Ball carriages sit along both edges of a steel base, and dropped screws and dust must not reach them from the side. Design the cover; one goes on each side, 100 a year in all.

Heights count from the floor, lengths from the middle of the free 300 mm of the base's side face, distances inward from that face. The face is 13 mm high. It has M3 threads 5 mm up, at 55 and 143 mm each way, with 4 mm countersinks.

Grease nipples stand 6.5 mm out past the face, 17 mm up, 7 mm across. Seen from outside, they are 96 mm to one side of the middle and 41.5 mm to the other, and the order swaps between the two sides of the machine. A grease gun must reach them with the cover on.

The carriages' sides are flush with the face up to 31.3 mm; from there a bevel runs 0.8 mm inward to their tops at 32.5 mm. A slide runs along above 37 mm, its side 9 mm inward. The cover carries no load but knocks.

A strip of 1.5 mm stainless 304, laser-cut and bent once, covers this without paint. It is 299 mm long and starts 0.5 mm above the floor.

At 32 mm height a 14 mm lip leans in by 30 degrees. It closes the gap over the carriages, up to 44 mm, and stiffens the free edge. Its inner edge ends 6.8 mm inward of the base's face, 2.2 mm short of the slide.

The nipples swap places from side to side, so each side's cover has only its own two windows, one at 96 mm and one at 41.5 mm the other way. With all four, one piece would serve both sides, but two windows would stay open, 8 mm high over the base's edge, and let in dust and even an M4 screw with its 7 mm head. One blank still serves both sides: for the second it is turned over before it is countersunk and bent.

At 10 mm the windows clear the 7 mm nipples although they sit 1 mm lower than them. The gap left round a nipple is 2.5 mm at its widest, just below it, and the base's face and the carriage itself stand behind it.

The four M3 screws are countersunk. Their cones are deeper than the sheet and run on into the countersinks in the base. Brushing takes the burr off the edges.

The model, in CadQuery:

```python
"""Guard. It lies on its outer face: y is the height over the floor, and the lip rises toward +z."""

import math
import cadquery as cq

GUARD_L, GUARD_T, GUARD_FOOT, GUARD_BEND_Z = 299, 1.5, 0.5, 32
LIP_L, LIP_ANGLE, LIP_R, LIP_CORNER = 14, 30, 1.5, 3
GUARD_SCREWS, GUARD_SCREW_Z = (-143, -55, 55, 143), 5
GUARD_SCREW_HOLE, GUARD_SINK = 4.6, 6.72  # ISO 10642 M3
SIDE = 1  # seen from outside, 1 has the 96 mm window on the right; -1 is the other side's cover, from the same blank turned over
GUARD_WINDOWS, GUARD_WINDOW_D, GUARD_HOLES_Z = (-96 * SIDE, 41.5 * SIDE), 10, 16


def tan(degrees):
    return math.tan(math.radians(degrees))


along = cq.Vector(math.cos(math.radians(LIP_ANGLE)), math.sin(math.radians(LIP_ANGLE)))
tip = cq.Vector(GUARD_BEND_Z, 0) + along * LIP_L
inner_tip = tip + cq.Vector(-along.y, along.x) * GUARD_T
inner_bend = (GUARD_BEND_Z - GUARD_T * tan(LIP_ANGLE / 2), GUARD_T)

guard = (
    cq.Workplane("YZ")
    .polyline([(GUARD_FOOT, 0), (GUARD_BEND_Z, 0), (tip.x, tip.y), (inner_tip.x, inner_tip.y),
               inner_bend, (GUARD_FOOT, GUARD_T)])
    .close()
    .extrude(GUARD_L / 2, both=True)
)
guard = guard.edges(cq.selectors.NearestToPointSelector((0, GUARD_BEND_Z, 0))).fillet(LIP_R + GUARD_T)
guard = guard.edges(cq.selectors.NearestToPointSelector((0, *inner_bend))).fillet(LIP_R)
guard = guard.faces(">Y").edges("not |X").fillet(LIP_CORNER)

# Holes start at the outer face and run toward +z
outside = cq.Workplane("YX")
guard = (
    guard.copyWorkplane(outside)
    .pushPoints([(GUARD_HOLES_Z, x) for x in GUARD_WINDOWS])
    .hole(GUARD_WINDOW_D)
)
guard = (
    guard.copyWorkplane(outside)
    .pushPoints([(GUARD_SCREW_Z, x) for x in GUARD_SCREWS])
    .cskHole(GUARD_SCREW_HOLE, GUARD_SINK, 90)
)

result = guard
```
